This part closes one side of a gearbox and carries one end of its output shaft. There are two to a box, so 1,200 a year. Distances run outward along the shaft from the centre of the box.

The box's face is at 70, with a 100 H7 bore and four M8 threads on a 116 circle at 45 degrees; a 0.5 shim lies on the face. An O-ring 96 x 2.5 seals the bore. The screws are M8 x 20 with heads 13 across and 5 high. A bearing cup 72 x 15 needs its back held at 74.25, with 3 mm of room behind it for the cage. Outside that goes a 45 x 68 x 7 lip seal. The customer's hub stops at 87, and his plate may centre the box in a 135 H7 hole. Splashed oil has to reach the space between bearing and seal. Expect 3.4 kN of outward thrust from the gear and some 8 kN radially.

Everything here has to run true to the bore, so it is a turned part: a grey iron sand casting, with spigot and cup seat cut in one chucking. The spigot is 99.97 across and 12 long. Its 96 mm groove squeezes the 2.5 cord by 0.5, or 20 per cent.

The cup sits in a 71.97 seat against a 62 mm shoulder, which clears the cage and leaves a ledge of the cup for a drift. The seal's bore starts 3 further out. A boss 80 across rises to 85 to cover the seal, still 2 short of the hub.

The rim is turned to 134.94, an f7 fit in the customer's hole under the paint. It ends at 82, and the counterbores leave 6 mm under each screw head and sink the head by 0.5. Four 12 mm oil ways on a 68 circle pass behind the cup, so oil gets to the small ends of the rollers and the seal.

The model, in CadQuery:

```python
"""Flange."""

import cadquery as cq

CUBE = 140
FACE = CUBE / 2
BORE_D = 100
FLANGE_D, FLANGE_TOP = 135 - 0.06, 82  # f7 under the paint: each rim centres the box in a 135 H7 bore
BOSS_D, BOSS_TOP = 80, 85  # round the output seal
SHIM_GAUGES = (0.1, 0.15, 0.2, 0.5)
SHIM_T = SHIM_GAUGES[-1]
SEAT = FACE + SHIM_T
SPIGOT_D, SPIGOT_END = BORE_D - 0.03, 58.5  # h7
ORING_D = 96
ORING_Z = 65
GROOVE_W = 3.3
SCREWS, SCREW_PCD, SCREW_SEAT = 4, 116, SEAT + 6
SCREW_HOLE, COUNTERBORE = 9, 14
BEARING_OD = 72
BEARING_T = 18.25
CUP_SEAT_D = BEARING_OD - 0.03  # N7
SHOULDER_D, CAGE_ROOM = 62, 3  # the 30207's abutment: it clears the cage and leaves a ledge of the cup for a drift
OUTPUT_CONE = 56
OUTPUT_CUP = OUTPUT_CONE + BEARING_T
TRACK_D = 45
OUTPUT_SEAL = (TRACK_D, 68, 7)
OUTPUT_SEAL_SEAT = OUTPUT_CUP + CAGE_ROOM
OIL_WAYS, OIL_WAY_D, OIL_WAY_PCD = 4, 12, 68
FLANGE_WAY_END = OUTPUT_SEAL_SEAT - 1

low, high = ORING_Z - GROOVE_W / 2, ORING_Z + GROOVE_W / 2
seal_od = OUTPUT_SEAL[1]

# (radius, z) corners of the round body's section, chamfers included
section = [
    (CUP_SEAT_D / 2, SPIGOT_END + 1),
    (CUP_SEAT_D / 2 + 1, SPIGOT_END),
    (SPIGOT_D / 2 - 1, SPIGOT_END),
    (SPIGOT_D / 2, SPIGOT_END + 1),
    (SPIGOT_D / 2, low),
    (ORING_D / 2, low),
    (ORING_D / 2, high),
    (SPIGOT_D / 2, high),
    (SPIGOT_D / 2, SEAT),
    (FLANGE_D / 2 - 0.3, SEAT),
    (FLANGE_D / 2, SEAT + 0.3),
    (FLANGE_D / 2, FLANGE_TOP - 0.5),
    (FLANGE_D / 2 - 0.5, FLANGE_TOP),
    (BOSS_D / 2, FLANGE_TOP),
    (BOSS_D / 2, BOSS_TOP - 1),
    (BOSS_D / 2 - 1, BOSS_TOP),
    (seal_od / 2 + 0.3, BOSS_TOP),
    (seal_od / 2, BOSS_TOP - 1),
    (seal_od / 2, OUTPUT_SEAL_SEAT),
    (SHOULDER_D / 2, OUTPUT_SEAL_SEAT),
    (SHOULDER_D / 2, OUTPUT_CUP),
    (CUP_SEAT_D / 2, OUTPUT_CUP),
]

body = cq.Workplane("XZ").polyline(section).close().revolve(360, (0, 0, 0), (0, 1, 0))

# Counterbored screw holes through the flange
body = (
    body.copyWorkplane(cq.Workplane("XY", origin=(0, 0, FLANGE_TOP)))
    .polarArray(SCREW_PCD / 2, 45, 360, SCREWS)
    .cboreHole(SCREW_HOLE, COUNTERBORE, FLANGE_TOP - SCREW_SEAT)
)

# Oil ways, from the spigot's end up past the cup
oil_ways = (
    cq.Workplane("XY", origin=(0, 0, SPIGOT_END))
    .polarArray(OIL_WAY_PCD / 2, 0, 360, OIL_WAYS)
    .circle(OIL_WAY_D / 2)
    .extrude(FLANGE_WAY_END - SPIGOT_END)
)

result = body.cut(oil_ways)
```
